A pallet gripper needs a backbone that hangs from a flange at its middle and guides a hooked jaw at each end. From that middle, the flange sits on top with six M8 screws on a 100 mm circle and a 6 mm dowel 75 mm along; underneath, each end has two guide rails 180 mm long, 80 mm apart and centred at 610 mm, with M4 screws at 60 mm pitch, a cylinder bracket on two M6 screws 70 mm apart at 458 mm, and a rubber landing buffer with an M12 stud at 130 mm. A valve, a junction box and sensors also screw on with M4 to M6; the 35 kg pallet counts as 515 N, shared by the jaws about 565 mm out, weight must stay low, and ten are built a year.

The backbone is a beam held at its middle, with flat faces wanted above and below. A rectangular tube of 6061-T6, 120 × 50 × 8 mm, gives both and weighs 9.4 kg. It is sawn to 1410 mm, drilled, tapped and anodised.

The rails set the width: two of them 80 mm apart, with their own width, need about 95 mm of flat face. They also set the length, since they end 700 mm from the middle and the tube runs 5 mm further.

Each jaw brings about 260 N. At the flange's edge, 100 mm from the middle, that bends the tube with 260 × 0.465 = 120 N m, or about 3 MPa, and the end sinks about 0.2 mm. So the hooks stay level.

The 8 mm wall is there for the threads. It holds every screw from M4 to M8 directly. The M12 studs get less than a diameter, which serves because landing presses the buffers against the tube.

The part in CadQuery (millimetres):

```python
"""Spine."""

import math
import cadquery as cq

SIDES = (-1, 1)


def row(count, pitch, middle=0):
    """Evenly spaced places about a middle."""
    return [middle + (k - (count - 1) / 2) * pitch for k in range(count)]


def grid(xs, ys):
    return [(x, y) for x in xs for y in ys]


def shifted(points, x, y):
    return [(x + u, y + v) for u, v in points]


def ring(count, d, first=45):
    """Places on a bolt circle."""
    turns = [math.radians(first + k * 360 / count) for k in range(count)]
    return [(d / 2 * math.cos(a), d / 2 * math.sin(a)) for a in turns]


FLANGE_SCREWS, DOWEL_AT, DOWEL_D = ring(6, 100, 90), (0, 75), 6  # the screws' circle is that of ISO 9409-1-100-6-M8; the dowel's size and place are not
SPINE_W, SPINE_H, SPINE_WALL, SPINE_R, SPINE_L = 120, 50, 8, 2, 1410
LANDING_YS = row(2, 260)
FLOAT_SWITCH_AT = (30, 85)
FLOAT_BRACKET_YS = (126, 142)
JAW_STROKE = 100
JAW_RAIL_Y = 610
JAW_RAIL_XS = row(2, 80)
JAW_RAIL_HOLES = row(3, 60)
PALLET_EYE_AT = (-503, SPINE_H / 2)  # on the spine's side; looks down on the pallet's end board
ROD_LUG_Y = 558
ROD_OUT = 30
CYLINDER_Y = ROD_LUG_Y - JAW_STROKE - ROD_OUT
BRACKET_SCREWS = grid(row(2, 70), [CYLINDER_Y + 30])
VALVE_Y = -270
VALVE_SCREWS = grid([-13], row(2, 22))
DISTRIBUTOR_Y = -470
DISTRIBUTOR_SCREWS = grid([0], row(2, 146))


def bore(d, depth, plane="XY", points=((0, 0),)):
    """Cylinders from a plane along its normal, to be cut away."""
    return cq.Workplane(plane).pushPoints(points).circle(d / 2).extrude(depth)


rails = [(x, s * (JAW_RAIL_Y + y)) for s in SIDES for x, y in grid(JAW_RAIL_XS, JAW_RAIL_HOLES)]
spine = (
    cq.Workplane("XY")
    .box(SPINE_W, SPINE_L, SPINE_H)
    .edges("|Y")
    .fillet(SPINE_R)
    .cut(cq.Workplane("XY").box(SPINE_W - 2 * SPINE_WALL, SPINE_L, SPINE_H - 2 * SPINE_WALL))
    .cut(bore(4, -SPINE_H, points=rails))
    .cut(bore(6, -SPINE_H, points=[(x, s * y) for s in SIDES for x, y in BRACKET_SCREWS]))
    .cut(bore(12, -SPINE_H, points=grid([0], LANDING_YS)))
    .cut(bore(8, SPINE_H, points=FLANGE_SCREWS))
    .cut(bore(DOWEL_D + 0.1, SPINE_H, points=[DOWEL_AT]))
    .cut(bore(5, SPINE_H, points=[(FLOAT_SWITCH_AT[0], s * y) for s in SIDES for y in FLOAT_BRACKET_YS]))
    .cut(bore(6, SPINE_W, "YZ", [(PALLET_EYE_AT[0], 0)]))
    .cut(bore(4, SPINE_H, points=shifted(VALVE_SCREWS, 0, VALVE_Y) + shifted(DISTRIBUTOR_SCREWS, 0, DISTRIBUTOR_Y)))
)

result = spine
```
